- Job: carries the engines and four pressure vessels of a lunar lander. One a year.
- Datum: the plate's centre, x along the beams.
- It lies on two 40 mm square beams with centre lines at y = ±150.
- Main engine, from below at the centre: 160 mm body passing through, four M8 on a 200 mm circle, on the axes. Thrust 4.7 kN upward.
- Two small engines, from below at x = ±290: 60 mm bodies, four M6 each on 84 mm, at 45 degrees. 0.6 kN each.
- Four vessels on top at (±215, ±215): 150 mm foot rings, three M6 each on 130 mm, one of them pointing away from the x axis. A fitting or pipe of up to 20 mm passes through each centre. Up to 27 kg each, the heaviest centred 200 mm above the plate.
- Launch gives 6 g in any direction; then vacuum.

Everything mounts on one plane, so a flat plate does it: 8 mm 5052, laser-cut with all its holes. It can be welded to the beams.

The main band is 740 x 320 mm. Its edge stops 10 mm short of each beam's outer face, which leaves a ledge for the weld. Between the beams the main thrust bends the section through the engine holes to about 258,500 / 4,650 = 56 MPa.

The vessels sit outside the beams, so four lobes 160 mm wide reach out to y = ±295. A 27 kg vessel at 6 g, 45 mm beyond the beam, would give 42 MPa at the root of a bare lobe. Sideways, with its centre 200 mm up, it would give 186, near the sheet's yield and nearly three times the 65 or so that it keeps beside the welds. So each lobe has two ribs of 6061 bar, 6 mm thick and 35 mm deep, welded under it 70 mm to either side of the vessel's centre, just clear of the foot ring's screws. They run from the beam's outer face, to which they are welded too, out to y = ±250. With them the root's section modulus grows from 1,707 to about 5,800 mm³, and the sideways load gives 55 MPa at the ribs' lower edge, where welded 6061 keeps about 100, and 15 in the plate. The lobes' corners follow the foot rings with a 75 mm radius.

Holes of 40 mm pass the fittings. Four 60 mm holes between engine and beams save weight.

The model, in build123d:

```python
"""Thrust plate."""

from math import cos, radians, sin
from build123d import *

THRUST_T = 8
ENGINE_PCD, SMALL_ENGINE_PCD, SMALL_ENGINE_X = 200, 84, 290
SKIRT_R = 75
SKIRT_PCD = 130
PORT_HOLE = 40
INNER_BOTTLE_AT = 215
BEAM, BEAM_Y = 40, 150
RIB_T, RIB_H, RIB_OFF, RIB_END = 6, 35, 70, 250  # RIB_OFF is from a vessel's centre, RIB_END from the plate's
CLEAR = {3: 3.4, 4: 4.5, 5: 5.5, 6: 6.6, 8: 9, 10: 11}


def polar(radius, angle):
    return radius * cos(radians(angle)), radius * sin(radians(angle))


def circle_of(diameter, count=4, start=45):
    return [polar(diameter / 2, start + k * 360 / count) for k in range(count)]


def shifted(points, by):
    return [(x + by[0], y + by[1]) for x, y in points]


def sized(points, diameter):
    return [(x, y, diameter) for x, y in points]


def outline(points, less=(), corner=fillet):
    """A polygon; a third number rounds that corner. less: circles (x, y, diameter) and windows (polygons)."""
    with BuildSketch() as sketch:
        Polygon(*[p[:2] for p in points], align=None)
        for x, y, *size in points:
            if size and size[0]:
                corner(sketch.vertices().sort_by_distance((x, y, 0))[0], size[0])
        for cut in less:
            if isinstance(cut, list):
                add(outline(cut), mode=Mode.SUBTRACT)
            else:
                with Locations(cut[:2]):
                    Circle(cut[2] / 2, mode=Mode.SUBTRACT)
    return sketch.sketch


def slab(points, thickness, less=(), on=Plane.XY, mode=Mode.ADD):
    extrude(on * outline(points, less), thickness, dir=on.z_dir, mode=mode)


def plate(points, thickness, less=()):
    with BuildPart() as part:
        slab(points, thickness, less)
    return part.part


def engine_holes(main, small):
    return [(0, 0, main), (-SMALL_ENGINE_X, 0, small), (SMALL_ENGINE_X, 0, small)]


def skirt_holes(at, angle):
    return [(*at, PORT_HOLE), *sized(shifted(circle_of(SKIRT_PCD, 3, angle), at), CLEAR[6])]


screws = sized(circle_of(ENGINE_PCD, 4, 0), CLEAR[8])
for side in (-1, 1):
    screws += sized(shifted(circle_of(SMALL_ENGINE_PCD), (side * SMALL_ENGINE_X, 0)), CLEAR[6])
    screws += [hole for x in (-INNER_BOTTLE_AT, INNER_BOTTLE_AT) for hole in skirt_holes((x, side * INNER_BOTTLE_AT), 90 * side)]
near, far = INNER_BOTTLE_AT - SKIRT_R - 5, INNER_BOTTLE_AT + SKIRT_R + 5
quarter = [(370, 160, 20), (far, 160, 10), (far, far, SKIRT_R), (near, far, SKIRT_R), (near, 160, 10)]
half = quarter + [(-x, y, r) for x, y, r in reversed(quarter)]
windows = [(x, y, 60) for x in (-135, 135) for y in (-85, 85)]

root = BEAM_Y + BEAM / 2 + 0.05  # the ribs are welded to the beams too

with BuildPart() as part:
    add(plate(half + [(-x, -y, r) for x, y, r in half], THRUST_T, engine_holes(162, 62) + screws + windows))
    for x in [at + off for at in (-INNER_BOTTLE_AT, INNER_BOTTLE_AT) for off in (-RIB_OFF, RIB_OFF)]:
        for low, high in ((-RIB_END, -root), (root, RIB_END)):
            slab([(x - RIB_T / 2, low), (x + RIB_T / 2, low), (x + RIB_T / 2, high), (x - RIB_T / 2, high)], RIB_H, on=Plane.XY.offset(-RIB_H))

result = part.part
```
